Six rollers keep a track carriage from moving sideways, and each needs a carrier on the upright end face of a steel roller block. The roller is 47 mm across and 24 wide on an upright eccentric stud, with a collar 24 mm across and an M20 nut, made for a wall of 28 mm; its tread must be centred 259 mm above the floor, on a plain land of the rail. The block's end face is free from 222 to 350 mm above the floor; below 226 mm only the 28 mm next to the rail remain of it. The roller pushes sideways with 14 kN in work and up to 29 kN in a crash, after which it may be set again; 1,200 holders a year are needed.

The roller hangs under a shelf, so its nut and eccentric lie free on top of it. The shelf starts at 272 mm, just over the roller, and is 28 mm thick as the stud asks, with a reamed 24 mm hole for the collar.

The hole's axis stands 46 mm from the block. That leaves 6.5 mm between the roller and the 16 mm back plate. Where the shelf leaves the back, 29 kN on a lever of 30 mm bends a section 44 wide and 28 high with 96 MPa, and the roller's hang of 27 mm twists it with about 97. C45 bears both.

Two M12 screws hold the back, one above the shelf and one below the roller, 94 mm apart. The lower one takes three quarters of the push, so with 70 kN of preload in each and a friction of 0.15 their friction holds 13.9 kN. That is no more than the load in work, and in a crash the screws alone would let the holder slip. So the back has a reamed 10 mm hole on its centreline, 259 mm above the floor, for a hardened dowel 10 x 32 that sits 16 mm deep in back and block. Level with the roller, the dowel bears even the 29 kN alone, with 369 MPa in shear and 181 MPa on the walls of its holes. It is pressed into the block, and the holder goes on over it.

The block's designer is asked for the dowel's other hole, reamed 10 mm and 17 mm deep, in both end faces, since the holder goes on either. A wiper's M5 thread there leaves 2.4 mm of wall beside it, but on the rail's side, where the dowel doesn't press. The holder is milled from flat bar, with the seat and the dowel's hole reamed, and blackened.

The part in build123d (millimetres):

```python
"""Side holder. z from the block's end, y up from the floor."""

import math
from typing import NamedTuple
from build123d import *

CLEARANCE = {3: 3.4, 4: 4.5, 5: 5.5, 6: 6.6, 8: 9, 10: 11, 12: 13.5, 16: 17.5, 20: 22}
COUNTERBORE = {4: 8, 5: 10, 6: 11, 8: 15, 10: 18, 12: 20, 16: 26, 20: 33}
WASHERS = {8: (8.4, 16, 1.6), 10: (10.5, 20, 2), 12: (13, 24, 2.5)}  # ISO 7089: bore, outside, thickness; this part's screws have none
DRILL_POINT = 140


class Bolts(NamedTuple):
    """A set of screws: thread, length, thickness that they clamp to the joint's face, and places on that face."""
    d: int
    length: int
    grip: float
    points: list
    standard: str = "ISO4762"
    washer: bool = False

    @property
    def head(self):
        return self.grip + (WASHERS[self.d][2] if self.washer else 0)


class Drilled(NamedTuple):
    """Like holes. Each mouth's z points out of the metal; sink is a counterbore (diameter, depth), and beyond the depth of a passage that goes on past a thread."""
    mouths: list
    d: float
    depth: float
    kind: str = "drill"
    through: bool = False
    sink: tuple = None
    pitch: float = 0
    beyond: float = 0
    tip: float = DRILL_POINT

    @property
    def drill_d(self):
        return {"drill": self.d, "tap": round(self.d - self.pitch + 0.01, 1), "ream": round(self.d, 1) - 0.25}[self.kind]

    @property
    def drill_depth(self):
        return self.beyond or self.depth + (0 if self.through else {"drill": 0, "tap": 2 * self.pitch, "ream": 1.5}[self.kind])


class Roller(NamedTuple):
    """A stud-type track roller: tread, shoulder, stud, and the stud's reach from the shoulder."""
    name: str
    d: float
    w: float
    shoulder: float
    stud: int
    reach: float
    thread: float


def grid(xs, ys):
    return [(x, y) for x in xs for y in ys]


def facing(at, z, x):
    return Location(Plane(at, x_dir=x, z_dir=z))


X = Vector(1, 0, 0)
Y = Vector(0, 1, 0)


def level(z):
    return Pos(0, 0, z)


def spots(face, points):
    return [face * Pos(x, y) for x, y in points]


def cleared(face, bolts, thick=0):
    """Clearance holes above a joint's face, counterbored where the piece is thicker than the grip."""
    thick = thick or bolts.grip
    sink = (WASHERS[bolts.d][1] + 1 if bolts.washer else COUNTERBORE[bolts.d], thick - bolts.grip) if thick > bolts.grip else None
    return Drilled(spots(face * level(thick), bolts.points), CLEARANCE[bolts.d], thick, "drill", True, sink)


BED_SIDE = 400
SCREW_PITCH = 125
RAIL_LENGTH, RAIL_H, RAIL_T, RAIL_Z = 2000, 50, 25, 242
SEAT_T = 12
RAIL_FACE = BED_SIDE + SEAT_T + RAIL_T


def screw_row(length, y=0):
    return [(SCREW_PITCH * (k + 0.5), y) for k in range(length // SCREW_PITCH)]


RAIL_BOLTS = Bolts(10, 25, 14, screw_row(RAIL_LENGTH))
GUIDE_ROLLER = Roller("NUKRE 47", 47, 24, 33, 20, 40, 21)
ROLLER_COLLAR, ROLLER_GRIP = (24, 18), 28  # the eccentric's collar, and the wall that a stud is clamped to
SIDE_ROLLER_Y, SIDE_ROLLER_Z = RAIL_FACE + GUIDE_ROLLER.d / 2, RAIL_Z + (COUNTERBORE[RAIL_BOLTS.d] + RAIL_H) / 4  # its crown runs on the land above the rail's screws
HOLDER_BOLTS = Bolts(12, 35, 16, grid([SIDE_ROLLER_Y], (236, 330)))
HOLDER_W, HOLDER_BACK, HOLDER_FROM, HOLDER_TO, HOLDER_REACH, HOLDER_AXIS = 44, 16, 222, 344, 68, 46
HOLDER_SHELF = SIDE_ROLLER_Z + GUIDE_ROLLER.w / 2 + 1
HOLDER_DOWEL = 10  # level with the roller, it takes the push that the screws' friction can't hold
HOLDER_HOLES = [cleared(level(0), HOLDER_BOLTS._replace(points=[(0, z) for _, z in HOLDER_BOLTS.points])),
                Drilled([facing((0, HOLDER_SHELF + ROLLER_GRIP, HOLDER_AXIS), Y, X)], ROLLER_COLLAR[0], ROLLER_GRIP, "ream", True),
                Drilled([Pos(0, SIDE_ROLLER_Z, HOLDER_BACK)], HOLDER_DOWEL, HOLDER_BACK, "ream", True)]


def traced(corners, closed=True):
    """Lines and arcs through corners (x, y[, radius])."""
    points, runs = [Vector(c[0], c[1]) for c in corners], []
    for k, corner in enumerate(corners):
        here = points[k]
        if len(corner) < 3:
            runs.append([here])
            continue
        back, on = (points[k - 1] - here).normalized(), (points[(k + 1) % len(points)] - here).normalized()
        half = math.acos(back.dot(on)) / 2
        reach = corner[2] / math.tan(half)
        runs.append([here + back * reach, here + (back + on).normalized() * (corner[2] / math.sin(half) - corner[2]), here + on * reach])
    return linked(runs, closed)


def linked(runs, closed=True):
    """Edges through points and three-point arcs, with lines between them."""
    edges = []
    for k, run in enumerate(runs):
        if len(run) == 3:
            edges.append(Edge.make_three_point_arc(*run))
        after = runs[(k + 1) % len(runs)][0]
        if (closed or k + 1 < len(runs)) and (after - run[-1]).length > 1e-6:
            edges.append(Edge.make_line(run[-1], after))
    return edges


def upward(edges):
    face = Face(Wire(edges))
    return face if face.normal_at().Z > 0 else Face(Wire([edge.reversed() for edge in reversed(edges)]))


def outline(corners):
    return upward(traced(corners))


def hole_section(holes):
    r, core, bottom = holes.d / 2, holes.drill_d / 2, holes.drill_depth
    mouth = [(holes.sink[0] / 2, 1), (holes.sink[0] / 2, -holes.sink[1]), (r, -holes.sink[1])] if holes.sink else [(r, 1)]
    if holes.through:
        end = [(r, -holes.depth - 0.5), (0, -holes.depth - 0.5)]
    else:
        end = [(r, -holes.depth), (core, -holes.depth), (core, -bottom), (0, -bottom - core / math.tan(math.radians(holes.tip / 2)))]
    return Plane.XZ * outline([(0, 1), *mouth, *end])


def drill(*sets):
    """Cuts sets of holes in the part that is being built."""
    for holes in sets:
        with Locations(*holes.mouths):
            add(Solid.revolve(hole_section(holes), 360, Axis.Z), mode=Mode.SUBTRACT)


with BuildPart() as holder:
    with Locations((0, HOLDER_FROM)):
        Box(HOLDER_W, HOLDER_TO - HOLDER_FROM, HOLDER_BACK, align=(Align.CENTER, Align.MIN, Align.MIN))
    with Locations((0, HOLDER_SHELF)):
        Box(HOLDER_W, ROLLER_GRIP, HOLDER_REACH, align=(Align.CENTER, Align.MIN, Align.MIN))
    drill(*HOLDER_HOLES)

result = holder.part
```
